A cabinet door on a hired-out robot is held by a magnetic catch and must be opened by hand, but nothing may stick out to snag or be knocked off. The datum is the middle of a window in the door, on the outer face.
- Door: ABS, 3 mm thick. Window: 30 wide, 100 high, corners of 8 mm radius. The free edge is toward +x.
- Room behind the outer face: 60 mm.
- Four fingers, without gloves, must find a hold.
- Opening takes about 23 N; allow for a 100 N tug.
- White, wiped with disinfectant, no open gap into the cabinet.
- 100 a year.

With nothing allowed outside, the hold has to be a recess, and fingers need an edge to hook behind. That makes an undercut cup, which nylon powder printing gives in one piece. It is smoothed and painted.

The mouth is 25 × 95 mm and 23 mm deep. Toward the free edge the cup widens by 17 mm behind the door, with about 18 mm of depth for the fingertips. Pulling there gives the longest lever from the hinge.

A 2 mm flange lies against the door's inner face and is bonded to it. A tug presses this flange onto the door, so the glue is not peeled. If the flange alone took 100 N at its lip's edge, it would see 100 × 17 / 63 = 27 MPa.

The rim fills the window with 0.3 mm all round and ends flush. Behind the flange, walls and floor are 2.5 mm thick.

The part in CadQuery (millimetres):

```python
"""Door pull. A cup behind the door's window, with its rim flush on z = 0. The fingers hook in at +x, toward the free edge."""

import cadquery as cq

WALL = 3  # formed ABS covers
BOND = 0.1  # glue line
PULL_WINDOW = (30, 100)
PULL_HOOK = 17
PULL_DEEP = 23

mouth, lap = [size - 5 for size in PULL_WINDOW], WALL + BOND

rim = (
    cq.Workplane("XY")
    .rect(PULL_WINDOW[0] - 0.6, PULL_WINDOW[1] - 0.6)
    .extrude(-lap)
    .edges("|Z")
    .fillet(7.7)
)
flange = (
    cq.Workplane("XY", origin=(PULL_HOOK / 2 - 2.5, 0, -lap))
    .rect(PULL_WINDOW[0] + PULL_HOOK + 5, PULL_WINDOW[1] + 10)
    .extrude(-2)
    .edges("|Z")
    .fillet(12)
)
cup = (
    cq.Workplane("XY", origin=(PULL_HOOK / 2, 0, -lap - 2))
    .rect(PULL_WINDOW[0] + PULL_HOOK, PULL_WINDOW[1])
    .extrude(lap - PULL_DEEP - 0.5)
    .edges("|Z")
    .fillet(8)
)
opening = (
    cq.Workplane("XY")
    .rect(*mouth)
    .extrude(-PULL_DEEP)
    .edges("|Z")
    .fillet(5.5)
)
hollow = (
    cq.Workplane("XY", origin=(PULL_HOOK / 2, 0, -PULL_DEEP))
    .rect(mouth[0] + PULL_HOOK, mouth[1])
    .extrude(PULL_DEEP - lap - 2)
    .edges("|Z")
    .fillet(5.5)
)

result = rim.union(flange).union(cup).cut(opening).cut(hollow)
```
